A monitor stands on a tubular pole behind a test rig. Your part fixes the pole to the bench.

The pole is a steel tube, 35 mm outside with a 2 mm wall. Near its lower end it has two clearance holes for M6 screws in its rear side, 20 and 48 mm above the end. The bench is drilled for one M10 bolt from below, on the pole's axis. 

The monitor hangs forward of the pole and puts a steady moment of 11 N m on the joint. It must not rock when someone touches the screen. Cables run down behind the pole, so keep the foot compact. Visible part, black like the pole, dry workshop. Five a year.

The joint must be free of rocking, at the bench and in the tube. A turned part suits both, since everything sits on one axis. Free-cutting steel machines quickly and gives strong threads.

The flange is 66 mm in diameter and 10 mm thick. At its 33 mm radius, the 11 N m needs only 330 N in the M10 bolt, a small part of what it gives when tightened. The thread is blind, 15 mm deep from below, so no bolt shows.

A spigot 30.6 mm in diameter and 60 mm long enters the tube. It is 0.4 mm smaller than the 31 mm bore, so an ordinary tube slides on. The two M6 screws enter from the rear and pull the tube's wall against the spigot, which takes up that play along 28 mm between the screws.

The flange's top edge is rounded to 4 mm. The foot is powder-coated black, with the fitting faces masked.

CAD program (FreeCAD, mm):

```python
"""Pole foot."""

import FreeCAD as App
import Part
from FreeCAD import Vector

PITCH = {3: 0.5, 4: 0.7, 5: 0.8, 6: 1.0, 8: 1.25, 10: 1.5}
EDGE = 1  # chamfer of turned ends
POLE_SCREWS = (20, 48)
POLE_FOOT_D, POLE_FOOT_T, POLE_FOOT_R = 66, 10, 4
POLE_SPIGOT_L, POLE_SPIGOT_D, POLE_SCREW_THREAD, POLE_BOLT_THREAD = 60, 30.6, 9.5, 15  # spigot and M10 bolt through the bench
Y = Vector(0, 1, 0)
Z = Vector(0, 0, 1)
OVER = 1  # cutters start this far outside the face


def top_edge(shape):
    top = shape.BoundBox.ZMax
    return [e for e in shape.Edges if abs(e.CenterOfMass.z - top) < 0.01]


def bore(shape, places, way, d, depth):
    """Holes in a face whose normal is way: they go in against it."""
    cutters = [Part.makeCylinder(d / 2, depth + OVER, p + way * OVER, way * -1) for p in places]
    return shape.cut(cutters)


def tapped(shape, places, way, m, depth):
    """A blind thread, with three pitches of core hole beyond it."""
    shape = bore(shape, places, way, m, depth)
    return bore(shape, places, way, round(m - PITCH[m], 1), depth + 3 * PITCH[m])


foot = Part.makeCylinder(POLE_FOOT_D / 2, POLE_FOOT_T)
foot = foot.makeFillet(POLE_FOOT_R, top_edge(foot))
spigot = Part.makeCylinder(POLE_SPIGOT_D / 2, POLE_SPIGOT_L, Vector(0, 0, POLE_FOOT_T))
spigot = spigot.makeChamfer(EDGE, top_edge(spigot))
foot = foot.fuse(spigot).removeSplitter()
foot = tapped(foot, [Vector(0, 0, 0)], Z * -1, 10, POLE_BOLT_THREAD)
foot = tapped(foot, [Vector(0, POLE_SPIGOT_D / 2, POLE_FOOT_T + z) for z in POLE_SCREWS], Y, 6, POLE_SCREW_THREAD)

result = foot
Part.show(result)
```
